This housing is the rear of a robot's upper arm. Its datum is the forearm's axis, at the point straight above the elbow. The elbow axis crosses 135 mm below, with 55 mm bearing rings from 94 to 111 mm on each side; the lower arm's head, 160 mm wide and 45 mm in radius, swings between them. The forearm turns in two bearings, 110 mm outside and 20 wide, that start 36 and 228 mm ahead. A motor plate closes the gear room 28 mm behind, on six M6 screws and two 6 mm dowels. A 25 mm rod pin sits 32.5 mm deep in a face 60 mm right, 195 mm behind the elbow and level with it. The roll shaft's ball bearing, 28 mm outside and 8 wide, starts 34 mm ahead, 74.6 mm left and 7.8 mm below. Shaft seals sit in front of the forearm's front bearing, 110 mm outside and 12 wide, and on the inner side of each elbow bearing, 42 mm outside and 7 wide. Two buffers with M8 studs stop the lower arm; they stand on faces 116 mm below, 118 mm ahead and 44 mm to each side. A valve and its bracket are screwed to a pad 82 mm above, with two M4 and two M6 screws. The rod pulls on its pin 44 mm right of the middle, with up to 24 kN at 25° to the line between pin and elbow. Each kilogram costs the shoulder drive 7 N m. Build 1,500 a year.

Weight counts, and the gear room is closed on most sides, so I cast the housing in A356 aluminium round sand cores. The barrel's walls are about 12 mm thick. Two ears reach down to the elbow, 83 mm from the middle, which leaves 3 mm beside the lower arm's head.

The tail to the rod pin is the hard part. It must pass outside the lower arm, so it lies 58 mm to the side of the rod's line. At 24 kN the rod's pull along the tail, 22 kN, bends it sideways by about 1,290 N m. On a section 33 mm thick and 62 mm high that gives 115 MPa, and about 140 with the direct pull and the other bending. Sand-cast A356 yields at about 165 MPa after the T6 heat treatment, so the casting needs it to bear such a pull at all. Its fatigue strength is only about 60 MPa, which the tail reaches at about 10 kN. Stronger pulls use up its life, so the tail has to be tested in fatigue, with as many full pulls as the arm will make, and thickened outward if it cracks.

Bearing seats, rear face and pin seat are milled from four sides. The tapered bearings' outer rings have room for their cages behind them.

CAD program (CadQuery, mm):

```python
"""Arm housing."""

import math
import cadquery as cq


class Seat:
    def __init__(self, name, side, level, points, steps):  # steps: (diameter, depth)
        self.name, self.side, self.level, self.points = name, side, level, points
        self.steps = steps


class Drilled:
    def __init__(self, name, side, level, points, d, depth):
        self.name, self.side, self.level, self.points = name, side, level, points
        self.d, self.depth = d, depth


class Tapped(Drilled):
    pass


class Reamed(Drilled):
    pass


class Gear:
    def __init__(self, module, teeth, shift=0):
        self.module, self.teeth, self.shift = module, teeth, shift


def polar(r, angle, about=(0, 0)):
    return about[0] + r * math.cos(math.radians(angle)), about[1] + r * math.sin(math.radians(angle))


def both(points):
    """The points and their mirror images about the first axis."""
    return [(a, way * b) for a, b in points for way in (1, -1)]


def shifted(points, by):
    return [(a + by[0], b + by[1]) for a, b in points]


def oblong(a0, a1, b0, b1, r):
    return [(a0 + r, b0 + r, r), (a1 - r, b0 + r, r), (a1 - r, b1 - r, r), (a0 + r, b1 - r, r)]


def centres(pinion, wheel):
    return pinion.module * (pinion.teeth + wheel.teeth) / 2


def cup_seat(d, depth, room):
    """Steps of a seat for a tapered roller bearing's outer ring, and of the room for its cage."""
    return [(d, depth), (room[0], depth + room[1])]


ELBOW_OFFSET = 135
CRANK_R = 195
LEAD_IN = 0.5
DRAFT = 1.5
CAGE_ROOM = {"32005": (41, 3), "30203": (34, 2), "32006": (48, 3), "32916": (102, 4)}
FLOAT = 1.5
COARSE = {3: 0.5, 4: 0.7, 5: 0.8, 6: 1, 8: 1.25, 10: 1.5, 12: 1.75, 16: 2, 20: 2.5}
TAP_RUN_OUT = 2.5  # pitches of drilled hole under a thread
MIDDLE = [(0, 0)]
MARK_H = 1.5
VALVE_BRACKET_AT = (190, 96)
VALVE_BRACKET_SCREWS, VALVE_AT, VALVE_SCREWS = both([(-110, 34)]), (-83, 22), [(0, -14), (0, 14)]
ELBOW_BEARING_Y = 94
PIN_FACE = -60
PIN_D = 25
PIN_SEAT = 32.5
HOUSING_SPLIT = -28
ROLL_MOTOR_Z, ROLL_INPUT_Z = Gear(0.8, 15, 0.3), Gear(0.8, 105, -0.3)
ROLL_PINION_Z, ROLL_WHEEL_Z = Gear(1.25, 15, 0.3), Gear(1.25, 105, -0.3)
WRIST_PINION_Z, BEND_WHEEL_Z, TURN_WHEEL_Z = Gear(1, 15, 0.3), Gear(1, 121, -0.3), Gear(1, 113, -0.3)
ROLL_SHAFT_AT = polar(centres(ROLL_PINION_Z, ROLL_WHEEL_Z), -6)
WRIST_MOTORS_AT = [polar(centres(ROLL_MOTOR_Z, ROLL_INPUT_Z), -95, ROLL_SHAFT_AT), polar(centres(WRIST_PINION_Z, BEND_WHEEL_Z), 27), polar(centres(WRIST_PINION_Z, TURN_WHEEL_Z), 200)]
HOUSING_FRONT = 262
HOUSING_ROWS = [(HOUSING_SPLIT, -83, 85, -92, 133, 56), (28, -83, 85, -92, 131, 56), (80, -80, 82, -90, 102, 62), (145, -77, 77, -80, 81, 68),
                (210, -75, 75, -75, 75, 70), (HOUSING_FRONT, -75, 75, -75, 75, 70)]
EAR_ROWS = [(-16, -194, -20, 70, 118, 12), (35, -194, -12, 70, 118, 14), (110, -140, -8, 58, 102, 16), (200, -56, -10, 20, 54, 14)]
ELBOW_AT, EAR_R, EAR_GAP, EAR_FACE = (0, -ELBOW_OFFSET), 68, 83, 125
TAIL_AT, HEAD_ROOM = (-CRANK_R, -ELBOW_OFFSET), 122
GEAR_ROOM, GEAR_ROOM_END = [(0, 0, 71), (*WRIST_MOTORS_AT[2], 13), (0, -1, 70), (*WRIST_MOTORS_AT[0], 15), (*ROLL_SHAFT_AT, 47)], 34
HOUSING_ROOM = [(0, 62), (68, 62), (62, 222), (0, 222)]  # (r, x)
PLATE_SCREWS, PLATE_DOWELS = [(-62, 58), (-56, -65), (48, 72), (110, 50), (114, -50), (36, -76)], [(-82, 12), (82, 66)]
VALVE_PAD, VALVE_PAD_Z = oblong(136, 240, -32, 32, 10), 82
HOUSING_RIB, HOUSING_RIB_ENDS = oblong(30, 44, 40, 90, 6), {"-Y": -76, "+Y": 104}
ELBOW_BUFFERS = both([(118, 44)])
ELBOW_BUFFER_Z = -116
ELBOW_SEAT = [*cup_seat(55, EAR_FACE - ELBOW_BEARING_Y, CAGE_ROOM["32006"]), (42, EAR_FACE - EAR_GAP)]
HOUSING_HOLES = [
    Seat("rear bearing", "-X", GEAR_ROOM_END, MIDDLE, [(110, 22), (102, 28)]),
    Seat("roll shaft bearing", "-X", GEAR_ROOM_END, [ROLL_SHAFT_AT], [(28, 8 + FLOAT)]),
    Tapped("plate screws", "-X", HOUSING_SPLIT, PLATE_SCREWS, 6, 14),
    Reamed("plate dowels", "-X", HOUSING_SPLIT, PLATE_DOWELS, 6, 9),
    Seat("front bearing", "+X", HOUSING_FRONT, MIDDLE, [(110, 34), (102, 40)]),
    Seat("left elbow bearing", "+Y", EAR_FACE, [ELBOW_AT], ELBOW_SEAT),
    Seat("right elbow bearing", "-Y", -EAR_FACE, [ELBOW_AT], ELBOW_SEAT),
    Seat("pin seat", "+Y", PIN_FACE, [TAIL_AT], [(PIN_D, PIN_SEAT)]),
    Tapped("pin screw", "+Y", PIN_FACE - PIN_SEAT, [TAIL_AT], 8, 15),
    *(Tapped(name, "+Z", VALVE_PAD_Z, shifted([(y, x) for x, y in points], VALVE_BRACKET_AT), d, 12)
      for name, points, d in (("bracket screws", VALVE_BRACKET_SCREWS, 6), ("valve screws", shifted(VALVE_SCREWS, VALVE_AT), 4))),
]
HOUSING_JIG_HOLES = [Tapped("buffers", "-Z", ELBOW_BUFFER_Z, ELBOW_BUFFERS, 8, 17)]
SIDES = {"+X": (1, 0, 0), "-X": (-1, 0, 0), "+Y": (0, 1, 0), "-Y": (0, -1, 0), "+Z": (0, 0, 1), "-Z": (0, 0, -1)}


def plane(side, level=0):
    normal = SIDES[side]
    return cq.Plane(tuple(abs(n) * level for n in normal), (0, 1, 0) if side[1] == "X" else (1, 0, 0), normal)


def seen_from(side, points):
    """Points or circles as they lie in the plane of that side."""
    return [(p[0], -p[1], *p[2:]) for p in points[::-1]] if side in ("-Z", "+Y", "-X") else list(points)


def outline(workplane, circles):
    """The wire of a belt laid round the circles."""
    if len(circles) == 1:
        return workplane.moveTo(*circles[0][:2]).circle(circles[0][2])
    pairs = list(zip(circles, circles[1:] + circles[:1]))
    normals = [math.degrees(math.atan2(q[1] - p[1], q[0] - p[0]) - math.acos((p[2] - q[2]) / math.dist(p[:2], q[:2]))) for p, q in pairs]
    belt = workplane.moveTo(*polar(circles[0][2], normals[-1], circles[0]))
    for (p, q), before, after in zip(pairs, normals[-1:] + normals, normals):
        wrap = (after - before) % 360
        belt = belt.threePointArc(polar(p[2], before + wrap / 2, p), polar(p[2], after, p)).lineTo(*polar(q[2], after, q))
    return belt.close()


def slab(side, start, end, circles, draft=0, edge=0):
    """An outline drawn out from one level to another, with draft and a rounded far edge."""
    body = outline(cq.Workplane(plane(side, start)), seen_from(side, circles)).extrude(abs(end - start), taper=draft)
    if edge:
        far = (">" if side[0] == "+" else "<") + side[1]
        body = body.faces(far).edges().fillet(edge)
    return body


def has_lead_in(d, top, depth):
    return depth - top > 2.5 and top < max(60, d)


def hole_section(feature):
    """(r, depth) down the wall of a machined hole."""
    if isinstance(feature, Seat):
        wall, top = [], 0
        for d, depth in feature.steps:
            wall += [(d / 2 + LEAD_IN, top), (d / 2, top + LEAD_IN)] if has_lead_in(d, top, depth) else [(d / 2, top)]
            wall.append((d / 2, top := depth))
        return wall
    wall = [(feature.d / 2, 0), (feature.d / 2, feature.depth)]
    if isinstance(feature, Tapped):
        pitch = COARSE[feature.d]
        wall += [((feature.d - pitch) / 2, feature.depth + run_out) for run_out in (0, TAP_RUN_OUT * pitch)]
    if isinstance(feature, Reamed):
        wall += [(feature.d / 2 - 0.1, feature.depth + run_out) for run_out in (0, 1)]
    return wall


def machine(body, features):
    """Bores the seats, and drills, taps and reams the holes."""
    for feature in features:
        wall = [(r, -depth) for r, depth in hole_section(feature)]
        cutter = (
            cq.Workplane("XZ")
            .polyline([(0, 0), *wall, (0, wall[-1][1])])
            .close()
            .revolve(360, (0, 0, 0), (0, 1, 0))
            .val()
        )
        body = body.cut(
            cq.Workplane(plane(feature.side, feature.level))
            .pushPoints(seen_from(feature.side, feature.points))
            .eachpoint(lambda spot: cutter.moved(spot), True)
        )
    return body


def eased(rows, count=13):
    """Rows at even steps, on curves that pass through the given ones and never overshoot them."""
    rates = [[(v - u) / (b[0] - a[0]) for u, v in zip(a, b)] for a, b in zip(rows, rows[1:])]
    slopes = [rates[0], *([2 * p * q / (p + q) if p * q > 0 else 0 for p, q in zip(a, b)] for a, b in zip(rates, rates[1:])), rates[-1]]
    for step in range(count):
        level = rows[0][0] + (rows[-1][0] - rows[0][0]) * step / (count - 1)
        k = max(i for i in range(len(rates)) if rows[i][0] <= level)
        h = rows[k + 1][0] - rows[k][0]
        t = (level - rows[k][0]) / h
        yield [a + (b - a) * t * t * (3 - 2 * t) + h * t * (1 - t) * (p * (1 - t) - q * t) for a, b, p, q in zip(rows[k], rows[k + 1], slopes[k], slopes[k + 1])]


def flowing(rows):
    """A cast body lofted along X through rounded sections that have draft to both sides of the parting."""
    sections = []
    for level, low, high, right, left, r in eased(rows):
        parting = 0 if right < 0 < left else (right + left) / 2
        lean = [abs(y - parting) * math.tan(math.radians(DRAFT)) for y in (right, left)]
        across = cq.Plane((level, 0, 0), (0, 0, 1), (-1, 0, 0))
        corners = [(low, parting), (low + lean[0], right), (high - lean[0], right), (high, parting), (high - lean[1], left), (low + lean[1], left)]
        face = cq.Face.makeFromWires(cq.Wire.makePolygon([cq.Vector(*corner) for corner in corners], close=True))
        face = face.fillet2D(r, [v for v in face.Vertices() if abs(v.Center().y - parting) > 1])
        sections.append(face.outerWire().moved(cq.Location(across)))
    return cq.Workplane(obj=cq.Solid.makeLoft(sections))


def zero_rib(side, level, start, end):
    way = sum(SIDES[side])
    return slab(side, level - 2 * way * MARK_H, level + way * MARK_H, [(*start, 2), (*end, 2)], 12)


def cast_arm_housing():
    housing = (
        flowing(EAR_ROWS)
        .union(slab("+Y", EAR_GAP - 5, EAR_FACE, [(*ELBOW_AT, EAR_R)], 4, edge=10))
        .mirror("XZ", union=True)
    )
    # Room for the lower arm's head and for the motors
    motor_room = cq.Workplane(origin=(-EAR_R - 1, -EAR_GAP, -99)).box(
        HOUSING_SPLIT + EAR_R + 2, EAR_FACE + 1 + EAR_GAP, 99, centered=False
    )
    housing = (
        housing.cut(slab("+X", -EAR_R - 1, HEAD_ROOM, oblong(-EAR_GAP, EAR_GAP, -250, -76, 8)))
        .cut(motor_room)
        .union(flowing(HOUSING_ROWS))
    )
    # Tail that the parallel rod pulls on
    housing = (
        housing.union(slab("-Y", -EAR_GAP - 3, 6 - EAR_FACE, [(*ELBOW_AT, 48), (*TAIL_AT, 29)], 3, edge=6))
        .union(slab("+Y", -EAR_GAP - 3, PIN_FACE, [(*TAIL_AT, 27)], 8))
        .union(slab("+Z", 50, VALVE_PAD_Z, VALVE_PAD, 3))
    )
    for side, level in HOUSING_RIB_ENDS.items():
        housing = housing.union(slab(side, 0, level, HOUSING_RIB, DRAFT, edge=2))
    for spot in ELBOW_BUFFERS:
        housing = housing.union(slab("-Z", -45, ELBOW_BUFFER_Z, [(*spot, 21)], 3))
    room = (
        cq.Workplane("XY")
        .polyline([(x, r) for r, x in HOUSING_ROOM])
        .close()
        .revolve(360, (0, 0, 0), (1, 0, 0))
        .edges("%CIRCLE")
        .fillet(6)
    )
    return (
        housing.cut(slab("+X", HOUSING_SPLIT, GEAR_ROOM_END, GEAR_ROOM))
        .union(zero_rib("-Z", 1 - ELBOW_OFFSET - EAR_R, (0, EAR_GAP + 3), (0, EAR_GAP + 18)))
        .union(zero_rib("+Y", 75, (HOUSING_FRONT - 14, 0), (HOUSING_FRONT - 4, 0)))
        .cut(room)
    )


result = machine(cast_arm_housing(), HOUSING_HOLES + HOUSING_JIG_HOLES)
```
